This part closes a robot's base and carries its waist drive. Heights are above the table; x points rearward from the waist axis, angles run anticlockwise from it.

- Base: face at 138 mm, bore 146 mm and 6 mm deep, eight M5 threads on 162 mm, the first on x.
- Reducer: flange 95 mm, its underside at 156 mm; body 74 mm below; twelve M3 screws on 84 mm, the first on x.
- Motor plate: top at 113 mm, M4 screws at x −44.5, y ±27 mm.
- Turntable: 120 mm across, underside at 173 mm. Its 6 mm pin reaches down to 168 mm at radius 53.5 mm.
- That pin drags a loose steel-tipped dog, 7.5 mm wide, 15 mm high, round-ended, along the same radius. The dog's tips must stop 156.2° either side of the 210° direction, with 1.9 kN.
- A 4 mm setting pin enters at 45°, same radius.

Peak drive torque 82 N·m. Dry rooms. 1,500 a year.

The part is a ring with steps on both sides and no closed hollow, so it is a gravity die casting in A356 without a core, heat treated to T6, milled from above and below, then painted.

A 145.9 mm spigot, 4 mm long, centres it in the base's bore. The eight screws sit in 11 mm pockets with 4.5 mm of metal under their heads. From above, one clamping cuts the 74 mm reducer seat at 156 mm and the dog's track, so both share the waist axis.

The track is 8 mm wide and 10 mm deep, with its floor at 157.5 mm. The dog then tops out at 172.5 mm, 0.5 mm under the turntable, where the pin can catch it. The track's round ends take 1,900 / (7.5 × 10) = 25 MPa, against a yield of about 200 MPa. The setting hole lies in the stretch that the track leaves free.

Two posts, which draw with the die, reach down to the motor plate at 113 mm.

The part in FreeCAD (millimetres):

```python
"""Waist housing."""

import math
import FreeCAD as App
import Part
from FreeCAD import Vector

DOWN = Vector(0, 0, -1)
UP = Vector(0, 0, 1)
DRAFT = 1.5  # degrees, dies and moulds
STOCK = 1.5  # left on cast faces that are machined
PITCH = {2: 0.4, 2.5: 0.45, 3: 0.5, 4: 0.7, 5: 0.8, 6: 1, 8: 1.25}
CLEARANCE = {2.5: 2.9, 3: 3.4, 4: 4.5, 5: 5.5, 6: 6.6, 8: 9}
ORIGIN_PIN = 4  # an axis is at its origin when this pin passes the reamed holes of both links
BAND_R = 89
BASE_TOP = 138
HOUSING_PILOT, HOUSING_BOLTS, HOUSING_TOP = 146, 162, 172
WAIST_SEAT = 156
TABLE_R = 60
WAIST_STOP, STOP_R, STOP_PIN, STOP_PIN_TURN, STOP_FLOOR = 245, 53.5, 6, 30, 167.5
TRACK_WIDTH = 8
TRACK_DEPTH = 10
DOG_WIDTH = 7.5
DOG_SWING = 80
HOLLOW_20 = {"flange": 95, "bolts": 84, "body": 74, "end": 31.5}
MOTOR_150 = {"ears": 27, "plate": 3}
BELT_PITCH = 3
PULLEY_MID = 6
PULLEY_GAP = 4
RING_PULLEY_MID = 4.5
BELTS = {"waist": (42, 28, 65)}  # teeth of the driven pulley, the driver and the belt


def polar(r, angle, z=0):
    return Vector(r * math.cos(math.radians(angle)), r * math.sin(math.radians(angle)), z)


def bolt_circle(z, diameter, count):
    return [polar(diameter / 2, 360 * k / count, z) for k in range(count)]


def lean(length):
    """What the draft takes off over a length."""
    return abs(length) * math.tan(math.radians(DRAFT))


def revolved(section):
    """A section of (radius, height), or (radius, height, blend), revolved about the z axis."""
    corners = []
    for before, corner, after in zip(section[-1:] + section, section, section[1:] + section[:1]):
        p = Vector(corner[0], 0, corner[1])
        if len(corner) == 2:
            corners.append([p])
            continue
        blend = corner[2]
        a = (Vector(before[0], 0, before[1]) - p).normalize()
        b = (Vector(after[0], 0, after[1]) - p).normalize()
        half = a.getAngle(b) / 2
        start, end = p + a * (blend / math.tan(half)), p + b * (blend / math.tan(half))
        middle = p + (a + b).normalize() * (blend / math.sin(half) - blend)
        corners.append([start, middle, end])
    edges = []
    for corner, following in zip(corners, corners[1:] + corners[:1]):
        if len(corner) == 3:
            edges.append(Part.Arc(*corner).toShape())
        edges.append(Part.LineSegment(corner[-1], following[0]).toShape())
    face = Part.Face(Part.Wire(edges))
    return Part.makeSolid(face.revolve(Vector(0, 0, 0), UP, 360))


def bore(z, d, depth, lead):
    """A bore on the z axis, down from z, with a chamfered mouth."""
    r = d / 2
    return revolved([(0, z), (r + lead, z), (r, z - lead), (r, z - depth), (0, z - depth)])


def drilled(spots, way, d, depth):
    return [Part.makeCylinder(d / 2, depth, at, way) for at in spots]


def reamed(spots, way, d, depth):
    return drilled(spots, way, d, depth) + drilled(spots, way, round(d - 0.2, 1), depth + 1)


def tapped(spots, way, d, depth):
    return drilled(spots, way, d, depth) + drilled(spots, way, d - PITCH[d], depth + 2 * PITCH[d])


def pitch_radius(teeth):
    return teeth * BELT_PITCH / math.tau


def belt_span(driven, driver, teeth):
    """The distance between a belt's pulleys."""
    large, small, span = pitch_radius(driven), pitch_radius(driver), teeth
    for _ in range(20):
        slant = math.asin((large - small) / span)
        span = (teeth * BELT_PITCH - math.pi * (large + small) - 2 * slant * (large - small)) / (2 * math.cos(slant))
    return span


MOTOR_BACK = PULLEY_GAP + PULLEY_MID + RING_PULLEY_MID  # from the end of a hollow input shaft to its motor's face
WAIST_MOTOR = Vector(-belt_span(*BELTS["waist"]), 0, WAIST_SEAT - HOLLOW_20["end"] - MOTOR_BACK)
WAIST_POSTS = [(WAIST_MOTOR.x, side * MOTOR_150["ears"]) for side in (-1, 1)]
POST_END, PILOT_END, HOUSING_SEATS = WAIST_MOTOR.z + MOTOR_150["plate"], BASE_TOP - 4, 142.5
WAIST_ORIGIN = polar(STOP_R, 45, STOP_FLOOR)
DOG_TRAVEL = WAIST_STOP - 180 + DOG_SWING / 2 + math.degrees((STOP_PIN + DOG_WIDTH) / 2 / STOP_R)
TRACK_END = DOG_TRAVEL + DOG_SWING / 2 - math.degrees((TRACK_WIDTH - DOG_WIDTH) / 2 / STOP_R)
TRACK = [STOP_PIN_TURN + 180 + side * TRACK_END for side in (-1, 0, 1)]


def stop_track():
    """The curved slot with round ends in which the stop dog runs."""
    first, middle, last = TRACK
    r = TRACK_WIDTH / 2
    outer = [polar(STOP_R + r, angle, STOP_FLOOR) for angle in TRACK]
    inner = [polar(STOP_R - r, angle, STOP_FLOOR) for angle in TRACK]
    first_tip = polar(STOP_R, first, STOP_FLOOR) + polar(r, first - 90)
    last_tip = polar(STOP_R, last, STOP_FLOOR) + polar(r, last + 90)
    wire = Part.Wire([
        Part.Arc(outer[0], outer[1], outer[2]).toShape(),
        Part.Arc(outer[2], last_tip, inner[2]).toShape(),
        Part.Arc(inner[2], inner[1], inner[0]).toShape(),
        Part.Arc(inner[0], first_tip, outer[0]).toShape(),
    ])
    return Part.Face(wire).extrude(DOWN * TRACK_DEPTH)


def waist_housing_casting():
    body = revolved([(35, 142), (44, 142, 3), (47, 145, 3), (64, 145, 4), (67, PILOT_END), (74, PILOT_END), (74.5, BASE_TOP - STOCK),
                     (BAND_R, BASE_TOP - STOCK), (BAND_R - 0.3, 147.3, 2.5), (67.2, 149.7, 3), (66, 163, 5), (60.8, 168, 3),
                     (TABLE_R, HOUSING_TOP + STOCK), (47, HOUSING_TOP + STOCK), (46, WAIST_SEAT + STOCK), (35.7, WAIST_SEAT + STOCK)])
    length = 146 - (POST_END - STOCK)
    posts = [Part.makeCone(7, 7 - lean(length), length, Vector(x, y, 146), DOWN) for x, y in WAIST_POSTS]
    return body.fuse(posts).removeSplitter()


cuts = []

# Top face
cuts.append(Part.makeBox(800, 800, 5, Vector(-400, -400, HOUSING_TOP)))

# Room for the stop pin
cuts += drilled([Vector(0, 0, HOUSING_TOP)], DOWN, 2 * STOP_R + TRACK_WIDTH + 0.4, HOUSING_TOP - STOP_FLOOR)

# Room for the reducer's flange
cuts.append(bore(STOP_FLOOR, HOLLOW_20["flange"] + 0.6, STOP_FLOOR - WAIST_SEAT, 0.3))

# Track of the stop dog
cuts.append(stop_track())

# Origin
cuts += reamed([WAIST_ORIGIN], DOWN, ORIGIN_PIN, 6)

# Reducer seat
cuts.append(bore(WAIST_SEAT, HOLLOW_20["body"], 16, 0.5))

# Reducer
cuts += tapped(bolt_circle(WAIST_SEAT, HOLLOW_20["bolts"], 12), DOWN, 3, 7)

# Screw heads
cuts += drilled(bolt_circle(HOUSING_SEATS + 7, HOUSING_BOLTS, 8), DOWN, 11, 7)

# Screws into the base
cuts += drilled(bolt_circle(HOUSING_SEATS, HOUSING_BOLTS, 8), DOWN, CLEARANCE[5], 8)

# Motor posts
cuts.append(Part.makeBox(800, 800, 5, Vector(-400, -400, POST_END - 5)))

# Motor plate
cuts += tapped([Vector(x, y, POST_END) for x, y in WAIST_POSTS], UP, 4, 8.5)

# Pilot and joint face
pilot_r, around_r, lead = (HOUSING_PILOT - 0.1) / 2, BAND_R + 3, 0.5
cuts.append(revolved([(pilot_r, BASE_TOP), (pilot_r, PILOT_END + lead), (pilot_r - lead, PILOT_END),
                      (around_r, PILOT_END), (around_r, BASE_TOP)]))

housing = waist_housing_casting()
for cut in cuts:
    housing = housing.cut(cut)

result = housing.removeSplitter()
Part.show(result)
```
